This gear is the last in a toy's wheel drive and turns the axle. It is pressed on a 3 mm steel axle until it meets a collar; that collar's face is our datum, and everything lies inward from it.

It is driven by an acetal pinion with 10 teeth, module 0.6, 20 degrees, profile shift +0.35, whose axis is 16.2 mm away. The pinion's teeth run from 9.1 to 14.6 mm. The large wheel on the same arbor as the pinion fills 5.1 to 9.1 mm and comes within 3.2 mm of our axle's centre. The gearbox floor lies at 15.1 mm, and a 5.4 mm boss round the axle stands up from it to 14.8 mm.

The stage must reduce 4.4:1. It passes 0.11 N m in normal driving and 0.48 N m with the motor stalled, greased and indoors. We need 400,000 a year.

A 4.4:1 stage on a 10-tooth pinion means 44 teeth; a profile shift of -0.35 balances the pinion's and keeps the 16.2 mm centres. Moulded PA6 runs well against the acetal pinion.

The teeth are 5 mm wide and lie inside the pinion's length, 0.4 mm from the neighbouring wheel. Stalled, they carry 0.48 / 0.0132 = 36 N. Shifted by -0.35, a tooth with sharp roots is only 1.03 mm thick there, and at its tip the load acts 1.26 mm above that. At a width of 4.4 mm this makes 6 × 36 × 1.26 / (4.4 × 1.03²) = 58 MPa if one tooth takes it all. PA6 that has taken up moisture yields at about 45 MPa, so such teeth are too weak for a stall by some 30%. That is why the roots are rounded by 0.2 mm and the teeth are 5 mm wide: 6 × 36 × 1.16 / (5 × 1.09²) = 42 MPa.

The hub reaches 14.5 mm to the collar, past the neighbouring wheel, so it can only be slim: 5.8 mm across, which leaves about 0.3 mm. The disc is cored to 2 mm between hub and rim for even cooling.

The bore is 2.95 mm for only the last 5.5 mm, at the toothed end. The rest is wider and leads the axle in, so the long thin hub is not stretched. On a smooth axle that grip does not hold 0.48 N m. With 0.05 mm of press, dry PA6 (2800 MPa) bears on the axle with about 26 MPa, and at a friction of 0.2 that holds 0.2 × 26 × π × 3 × 5.5 × 1.5 = 404 N mm, or 0.40 N m. Moist PA6 (1200 MPa) holds only 0.17 N m, and creep lowers both. So we ask the axle's designer for a rolled straight knurl, 3.15 mm over its crests, from 9 to 14.5 mm from the collar; the wider part of the bore passes over it. Whether the knurled grip holds 0.48 N m has to be tested.

The model, in FreeCAD, doesn't include the axle or its knurl:

```python
"""Axle gear. Z = 0 is its toothed end; Z rises to the collar's face, the brief's datum, at 14.5."""

import FreeCAD as App
import Part
from FreeCAD import Vector
from math import acos, cos, degrees, pi, radians, sin, tan

DRAFT = 1.0  # degrees, on the bore's lead
RIB_DRAFT = 0.6
GRIP = 5.5  # straight length of a press fit


def polar(radius, angle):
    return Vector(radius * cos(radians(angle)), radius * sin(radians(angle)), 0)


AXLE_D = 3.0
AXLE_COLLAR_Z = 19.7
DRIVE_MODULE = 0.6
AXLE_GEAR_TEETH = 44
SHIFT = 0.35
GEAR_FACE = 5.0
ROOT_R = 0.2  # rounds the tooth roots
AXLE_GEAR_Z = 5.2


def lean(height, draft=DRAFT):
    return abs(height) * tan(radians(draft))


def post(d, start, end, draft=RIB_DRAFT):
    """A round post, d across at start; it narrows toward end."""
    height = end - start
    return Part.makeCone(d / 2, d / 2 - lean(height, draft), height, Vector(0, 0, start))


def seat(d, mouth, end):
    """A hole for a pressed pin: a tapered lead from its mouth, then a straight grip."""
    r = d / 2
    lead = end + GRIP
    return [
        Part.makeCylinder(r, GRIP, Vector(0, 0, end)),
        Part.makeCone(r, r + 0.2, 0.4, Vector(0, 0, lead)),
        Part.makeCone(r + 0.2, r + 0.25 + lean(mouth - lead), mouth - lead - 0.4, Vector(0, 0, lead + 0.4)),
    ]


def tooth_rim(module, count, shift=0.0, backlash=0.12):
    """The edges of a 20 degree involute gear, with a tooth on +x."""
    pitch, pressure = module * count / 2, radians(20)
    base, tip, root = pitch * cos(pressure), pitch + module * (1 + shift), pitch - module * (1.25 - shift)
    low = root + ROOT_R

    def involute(radius):
        return tan(acos(base / radius)) - acos(base / radius)

    def half(radius):
        return degrees((pi / 2 + 2 * shift * tan(pressure) - backlash) / count + involute(pitch) - involute(radius))

    def flank(middle, hand):
        return [polar(radius, middle + hand * half(radius)) for radius in (low, (2 * low + tip) / 3, tip)]

    def foot(middle, hand, turn=0):
        # a point on the root's round, from the root (turn 0) to the flank (turn 90)
        spread = half(low) + degrees(ROOT_R / root * (1 - sin(radians(turn))))
        return polar(root + ROOT_R * (1 - cos(radians(turn))), middle + hand * spread)

    edges = []
    for k in range(count):
        middle = 360 * k / count
        following = 360 * (k + 1) / count
        right, left = flank(middle, -1), flank(middle, 1)
        edges += [
            Part.Arc(foot(middle, -1), foot(middle, -1, 45), right[0]).toShape(),
            Part.Arc(*right).toShape(),
            Part.LineSegment(right[2], left[2]).toShape(),
            Part.Arc(left[2], left[1], left[0]).toShape(),
            Part.Arc(left[0], foot(middle, 1, 45), foot(middle, 1)).toShape(),
            Part.LineSegment(foot(middle, 1), foot(following, -1)).toShape(),
        ]
    return edges


def gear(module, count, height, shift=0.0):
    return Part.Face(Part.Wire(tooth_rim(module, count, shift))).extrude(Vector(0, 0, height))


def web(outer, inner, face, floor):
    """Cores a wheel out between its hub and its rim, from one face."""
    height = face + 0.5 - floor
    core = Part.makeCone(outer - 0.15, outer, height, Vector(0, 0, floor))
    hub = Part.makeCone(inner + 0.15, inner, height, Vector(0, 0, floor))
    return core.cut(hub)


wheel = gear(DRIVE_MODULE, AXLE_GEAR_TEETH, GEAR_FACE, -SHIFT)
wheel = wheel.cut(web(10.6, 2.95, GEAR_FACE, 2))
wheel = wheel.fuse(post(5.8, 1, AXLE_COLLAR_Z - AXLE_GEAR_Z)).removeSplitter()
for tool in seat(AXLE_D - 0.05, AXLE_COLLAR_Z - AXLE_GEAR_Z, 0):  # its grip lies on the axle's knurl
    wheel = wheel.cut(tool)

result = wheel
Part.show(result)
```
